Left half of a toy robot's angular head. Datum: seam x = 0, neck axis y = 0 (rear positive), underside z = 0.

- Right half: four 2.3 × 8 screws from the right at (y, z) = (33.3, 37.4), (-21.7, 45.4), (33.3, 6.9), (-22.2, 8). Its screw tubes end at x 10, with mouths 4.9 wide and 1 deep.
- Neck: 27.2 across in the floor, with keys 4 wide to y ±14.7; its 32 mm flange lies above z 2.4.
- Face: window and light screen, together 2.5 thick, front at y -33.6. Visible corners (x, z): (22, 5.2), (27, 9.7), (27, 43.2), (21, 49.8); hidden edge 0.6 wider.
- Ear: 30 mm round foot at x 28.3, z 23.2, with raised bands on top, 13 wide by 0.6 and 6 by 1.2. Screw from inside at z 26.7.
- 10 N on the ear, 44 mm out, turns the neck.
- No gap at the seam; child-safe edges.

Everything inside the head is caught as its halves meet, so this shell is mostly seats. It is ABS, 2 mm thick, injection moulded and drawn straight out from the seam, with 1.5° on its main faces. Outer creases are rounded 0.8 mm.

A solid brow over the window would be about 4 mm thick, and would sink. A groove in its underside, 3.8 mm wide at the seam, leaves walls of about 2 mm, 2.7 at most, and narrows away from the seam, so that it draws with the rest. It stops at x 18, where only 1.4 mm of width is left for the mould's core. The brow's ends beyond stay solid, up to 3.5 mm thick, and may show a slight sink.

Square edges at the face opening wouldn't be child-safe, so its rim, the brow's lower edge and the groove's edges have a radius of 0.5 mm. The right half's designer is asked for the same groove and radius, so that they meet at the seam.

A lip 1.2 mm high runs round the seam and enters the other half, which closes the gap and lines the two up. The screw bosses are short: they start at x 9, enter the right half's tubes by 1 mm and are tied to the wall by webs.

The window's edge rests behind the front wall. Two ribs, at z 15.2 and 38.2, stand behind the light screen with 0.2 of play, so the face needs no screws.

The floor has half of the neck's hole and of its key slot, 4.1 wide, which carries the turning load. The ear sits in a round pocket, 30.2 across, whose notches fit its bands and stop it turning on its single screw.

CAD program (FreeCAD, mm):

```python
"""Left head. Here z counts from the ground that the robot stands on: the head's underside, the brief's z = 0, lies at 155.8."""

from math import cos, radians, sin, tan
import FreeCAD as App
import Part
from FreeCAD import Vector

WALL = 2.0  # torso, head and pods
THIN = 1.5  # small mouldings
RIB, TALL_RIB = 1.2, 0.9  # the second at the tip of ribs that draft thickens
LEAST_DRAFT = 0.5
FIT, PLAY = 0.1, 0.2  # of seats, and of pieces that are trapped between two halves
BLEND = 0.8  # on the outer creases of head and torso
EDGE = 0.5  # on the rim of the face opening and under the brow
LIP, LIP_HEIGHT = 0.95, 1.2  # lapped seams
REACH = 60  # past the side of any shell
PILOT_D, CLEAR_D, BOSS_D = 1.9, 2.6, 4.8
BOSS_FLOOR = 0.7 * WALL  # bosses are cored down into the wall, so that its face doesn't sink
BOSS_ENTRY = 1.0
FLANGE_T = 1.3
NECK_WAIST_D = 27.2
NECK_KEY = (15, 4)
HEAD_FLOOR, HEAD_FRONT, HEAD_DRAFT = 155.8, -36.4, 1.5
HEAD = [(HEAD_FRONT, HEAD_FLOOR), (37, HEAD_FLOOR), (46.1, 168.7), (38, 201.6), (HEAD_FRONT, 209.3)]
TEMPLE, JAW = (30.8, -35, 199.3), (30.8, -35, 163.5)
HEAD_FACETS = [(TEMPLE, JAW, (27.8, 40, 193.2)), (TEMPLE, (27.8, 40, 193.2), (23, -40, 209)), (JAW, (27.8, 40, 162.5), (23.3, -35, 156.4))]
BROW, BROW_DRAFT = [(-43.6, 210.2), (-37.6, 194)], 6
BROW_GROOVE = [(0, -40.2), (18, -38), (18, -36.6), (0, -36.4)]  # (x, y) of its corners
FACE = [(22, 161), (27, 165.5), (27, 199), (21, 205.6)]  # (x, z) of the window's corners
FACE_Z = 183
FACE_SEAT = HEAD_FRONT + 2.8
BAFFLE_RIBS = (171, 194)
HEAD_SCREWS = [(33.3, 193.2, 15), (-21.7, 201.2, 84), (33.3, 162.7, -60), (-22.2, 163.8, -90)]
HEAD_SPLIT = 10  # x at which the right half's wells meet the left half's short bosses
EAR_Z, EAR_X, EAR_R = 179, 28.3, 15
EAR_BANDS = [(13, 0.6), (6, 1.2)]
EAR_SCREW_RISE = 3.5


def slanted(angle):
    """The unit vector in the y-z plane, turned from +y toward +z."""
    return Vector(0, cos(radians(angle)), sin(radians(angle)))


def side_plane(x, at=(0, 0)):
    """A placement whose own x, y and z run along y, z and x."""
    return App.Placement(Vector(x, at[0], at[1]), App.Rotation(Vector(0, 1, 0), Vector(0, 0, 1), Vector(1, 0, 0), "ZXY"))


def slope(angle):
    return tan(radians(angle))


def post(on, d, length, draft=LEAST_DRAFT):
    """A round post, d across on the plane; it narrows along the normal, or widens if the draft is negative."""
    if draft:
        body = Part.makeCone(d / 2, d / 2 - length * slope(draft), length)
    else:
        body = Part.makeCylinder(d / 2, length)
    return body.transformed(on.toMatrix())


def block(on, size, length, draft=LEAST_DRAFT, angle=0):
    """A rib, lug or pocket: a rectangle raised from a plane; it narrows, or widens if the draft is negative."""
    wires = []
    for height in (0, length):
        x, y = (side / 2 - height * slope(draft) for side in size)
        corners = [(-x, -y), (x, -y), (x, y), (-x, y), (-x, -y)]
        wires.append(Part.makePolygon([Vector(u, v, height) for u, v in corners]))
    turn = App.Placement(Vector(0, 0, 0), App.Rotation(Vector(0, 0, 1), angle))
    return Part.makeLoft(wires, True, True).transformed((on * turn).toMatrix())


def prism(points, direction):
    return Part.Face(Part.makePolygon([*points, points[0]])).extrude(direction)


def facet(a, b, c):
    """The plane through three corners, facing away from the seam, as a point and a normal."""
    a, b, c = Vector(*a), Vector(*b), Vector(*c)
    normal = (b - a).cross(c - a)
    return a, normal if normal.x > 0 else normal * -1


def drafted(profile, draft):
    """The faces that rise from an anticlockwise outline on the seam."""
    planes = []
    for a, b in zip(profile, [*profile[1:], profile[0]]):
        normal = Vector(0, b[1] - a[1], a[0] - b[0]).normalize()
        planes.append((Vector(0, *a), normal + Vector(slope(draft), 0, 0)))
    return planes


def beyond(plane, inset=0):
    """All the room in front of a plane."""
    point, normal = plane
    normal = Vector(normal).normalize()
    size = 8 * REACH
    room = Part.makeBox(2 * size, 2 * size, size, Vector(-size, -size, 0))
    on = App.Placement(point - normal * inset, App.Rotation(Vector(0, 0, 1), normal))
    return room.transformed(on.toMatrix())


def faceted(planes, inset=0):
    """The left half of a faceted body: a blank trimmed by each plane."""
    body = Part.makeBox(REACH, 4 * REACH, 4 * REACH, Vector(0, -2 * REACH, 0))
    for plane in planes:
        body = body.cut(beyond(plane, inset))
    return body


def blended(half):
    """A half with its creases rounded; the seam stays sharp."""
    return half.makeFillet(BLEND, [edge for edge in half.Edges if edge.CenterOfMass.x > FIT])


def boss(on, d, length=REACH):
    return post(on, d, length, -LEAST_DRAFT)


def pilot(on, depth):
    """The hole that a tapping screw cuts its thread in, with a lead-in."""
    r = PILOT_D / 2
    lead_in = Part.makeCone(r + 0.3, r, 0.4)
    hole = Part.makeCone(r, r - depth * slope(LEAST_DRAFT), depth - 0.4, Vector(0, 0, 0.4))
    return lead_in.fuse(hole).transformed(on.toMatrix())


def tie(y, z, angle, start=WALL, width=TALL_RIB):
    """The web from a boss, a post or a well's tube to the nearest wall."""
    reach = slanted(angle) * BOSS_D
    return block(side_plane(start, (y + reach.y, z + reach.z)), (2 * BOSS_D, width), REACH, -LEAST_DRAFT, angle)


def inside(body, features):
    """Ribs and bosses, trimmed where they run into the middle of the wall."""
    return [solid for feature in features for solid in feature.common(body).Solids]


def screw_bosses(shape, screws, split):
    """The left half's short bosses, tied to the walls, and their pilots; shape(inset) gives the body."""
    tops = [side_plane(split - BOSS_ENTRY, at) for at in screws]
    tip_d = BOSS_D - 2 * BOSS_ENTRY * slope(LEAST_DRAFT)
    bosses = [boss(on, tip_d).fuse(tie(*at, split + WALL)) for on, at in zip(tops, screws)]
    return inside(shape(WALL / 2), bosses), inside(shape(BOSS_FLOOR), [pilot(on, REACH / 2) for on in tops])


def seam_face(body):
    return min(body.Faces, key=lambda face: face.CenterOfMass.x)


def lip(shape):
    """The left half's lip; shape(inset) gives the body."""
    ring = seam_face(shape(WALL - LIP)).cut(seam_face(shape(WALL)))
    return ring.Faces[0].extrude(Vector(-LIP_HEIGHT, 0, 0))


def head_planes():
    return [*drafted(HEAD, HEAD_DRAFT), *(facet(*corners) for corners in HEAD_FACETS)]


def head_body(inset=0):
    body = faceted(head_planes(), inset)
    if inset:  # the floor of the ear's pocket
        body = body.cut(post(side_plane(EAR_X - inset, (0, EAR_Z)), 2 * (EAR_R + inset), 6, -20))
    return body


def head_skin():
    planes = head_planes()
    brow = drafted(BROW, BROW_DRAFT)[0]
    # The front is cut back only below the brow
    below_brow = beyond(planes[4]).common(beyond(brow))
    skin = blended(faceted([*planes[:4], *planes[5:]]).cut(below_brow))
    opening = face_opening()
    skin = skin.cut(opening).cut(brow_groove())
    # The edges that fingers reach: the opening's outer rim and the groove's
    front = [edge for edge in skin.Edges
             if edge.BoundBox.YLength < 0.99 * edge.Length
             and edge.CenterOfMass.x > FIT and edge.CenterOfMass.y < HEAD_FRONT + WALL / 2]
    skin = skin.makeFillet(EDGE, [edge for edge in front if opening.isInside(edge.CenterOfMass, FIT, True)])
    pocket = side_plane(EAR_X, (0, EAR_Z))
    bands = []
    for width, rise in EAR_BANDS:
        band = block(side_plane(EAR_X, (0, EAR_Z + EAR_R)), (width + 2 * FIT, EAR_R), 5, 0)
        bands.append(post(pocket, 2 * (EAR_R + rise + FIT), 5, 0).common(band))
    ear = post(pocket, 2 * (EAR_R + FIT), 5, 0).multiFuse(bands).removeSplitter()
    return skin.cut(ear)


def face_opening():
    """Through the rim and under the brow; its upper and lower edges have draft."""
    (chin_x, chin), cheek, temple, (brow_x, brow) = FACE
    corners = [(-2 * LIP_HEIGHT, chin - 0.3), (chin_x, chin), cheek, temple, (brow_x, brow), (-2 * LIP_HEIGHT, brow + 0.3)]
    opening = prism([Vector(x, FACE_SEAT, z) for x, z in corners], Vector(0, -REACH / 4, 0))
    # lets the rim's radius run round; the window's play clears it
    return opening.makeFillet(EDGE, [edge for edge in opening.Edges if edge.BoundBox.YLength > 1]).Solids[0]


def brow_groove():
    """Cores the brow from below, up to the wall on top; it narrows away from the seam."""
    groove = prism([Vector(x, y, FACE_Z) for x, y in BROW_GROOVE], Vector(0, 0, REACH / 2))
    far = [edge for edge in groove.Edges if edge.BoundBox.ZLength > 1 and edge.CenterOfMass.x > BROW_GROOVE[1][0] - FIT]
    return groove.makeFillet(EDGE, far).common(faceted(head_planes()[3:4], WALL))


def make_left_head():
    half = head_skin().cut(head_body(WALL))
    behind = FACE_SEAT + FLANGE_T + RIB + PLAY + THIN
    ribs = inside(head_body(WALL / 2), [block(side_plane(FACE[1][0] - 3, (behind, z)), (2 * THIN, RIB), 10, -LEAST_DRAFT) for z in BAFFLE_RIBS])
    stems, holes = screw_bosses(head_body, HEAD_SCREWS, HEAD_SPLIT)
    half = half.multiFuse(ribs + stems)
    for hole in holes:
        half = half.cut(hole)
    half = half.fuse(lip(head_body).cut(face_opening())).removeSplitter()
    floor = App.Placement(Vector(0, 0, HEAD_FLOOR - 1), App.Rotation())
    half = half.cut(post(floor, NECK_WAIST_D + FIT, 2 * WALL, 0))
    half = half.cut(block(floor, (NECK_KEY[1] + FIT, 2 * NECK_KEY[0] - 0.4), 2 * WALL, 0))
    return half.cut(post(side_plane(EAR_X - WALL, (0, EAR_Z + EAR_SCREW_RISE)), CLEAR_D, WALL, 0))


result = make_left_head()
Part.show(result)
```
